Each rotor arm of a drone is a 50 mm aluminium tube, held at its root by two supports 72 mm apart, and this is the lower half of one support. Measured from the tube's axis, the floor plate lies 52 mm below, with 5.5 mm holes 31 mm to each side. The upper half closes from above, with holes at the same places. Two upright side plates, with their inner faces 74 mm apart, have 5.2 mm holes 26.5 mm below the axis. At full thrust the tube presses one support down with 4.4 kN and pulls the upper half of the other up with 4.8 kN. The tube must be gripped without play. With six arms and 50 aircraft, 600 are made a year.

Five neighbours meet here, so a solid block with threads on four sides is simplest. I mill it from 6061, 12 mm thick and 74 mm wide, to fit between the side plates.

The half bore is 50 mm, the tube's own size. The top face stops 0.5 mm under the axis, so that the upper half can close on the tube before the faces meet. The tube bears with 4400 / (50 x 12) = 7.3 N/mm².

M5 threads 13 mm deep enter from above and below at ±31 mm, which leaves at least 3.5 mm of metal on each side of them. The upward pull puts 2.4 kN on each upper screw. The side threads enter at 26.5 mm below the axis, between the ends of the upright ones. A 46 x 14 mm slot under the bore takes out weight and leaves 6 mm beneath the tube.

The model, in FreeCAD:

```python
"""Saddle."""

import FreeCAD as App
import Part
from FreeCAD import Vector

PITCH = {3: 0.5, 4: 0.7, 5: 0.8, 6: 1, 8: 1.25}
ARM_Z = 895
TUBE_D = 50
PLATE_T = 3
FLOOR_Z = 840
SADDLE_T, SADDLE_W, SADDLE_BOLT_Y, SADDLE_GAP, SADDLE_TAP, SADDLE_WINDOW = 12, 74, 31, 1, 13, (46, 14, -38)
WEB_SCREW_Z = -26.5
WEB_TAP = 9.5


def tapped(solid, mouths, way, d, depth):
    """Blind threads, and the core holes that run on under them."""
    for across, deep in ((d, depth), (round(d - PITCH[d], 1), depth + 1.5 * PITCH[d] + 0.3)):
        for mouth in mouths:
            solid = solid.cut(Part.makeCylinder(across / 2, deep, Vector(*mouth), Vector(*way)))
    return solid


SADDLE_FOOT = FLOOR_Z + PLATE_T - ARM_Z

width, height, z = SADDLE_WINDOW
saddle = Part.makeBox(SADDLE_T, SADDLE_W, -SADDLE_GAP / 2 - SADDLE_FOOT,
                      Vector(-SADDLE_T / 2, -SADDLE_W / 2, SADDLE_FOOT))
saddle = saddle.cut(Part.makeCylinder(TUBE_D / 2, 2 * SADDLE_T, Vector(-SADDLE_T, 0, 0), Vector(1, 0, 0)))

r = height / 2
y = width / 2 - r
x = -SADDLE_T
window = Part.Wire([
    Part.LineSegment(Vector(x, -y, z - r), Vector(x, y, z - r)).toShape(),
    Part.Arc(Vector(x, y, z - r), Vector(x, y + r, z), Vector(x, y, z + r)).toShape(),
    Part.LineSegment(Vector(x, y, z + r), Vector(x, -y, z + r)).toShape(),
    Part.Arc(Vector(x, -y, z + r), Vector(x, -y - r, z), Vector(x, -y, z - r)).toShape(),
])
saddle = saddle.cut(Part.Face(window).extrude(Vector(2 * SADDLE_T, 0, 0)))

for face, way in ((SADDLE_FOOT, 1), (-SADDLE_GAP / 2, -1)):
    saddle = tapped(saddle, [(0, y, face) for y in (-SADDLE_BOLT_Y, SADDLE_BOLT_Y)], (0, 0, way), 5, SADDLE_TAP)
for side in (-1, 1):
    saddle = tapped(saddle, [(0, side * SADDLE_W / 2, WEB_SCREW_Z)], (0, -side, 0), 5, WEB_TAP)

result = saddle.removeSplitter()
Part.show(result)
```
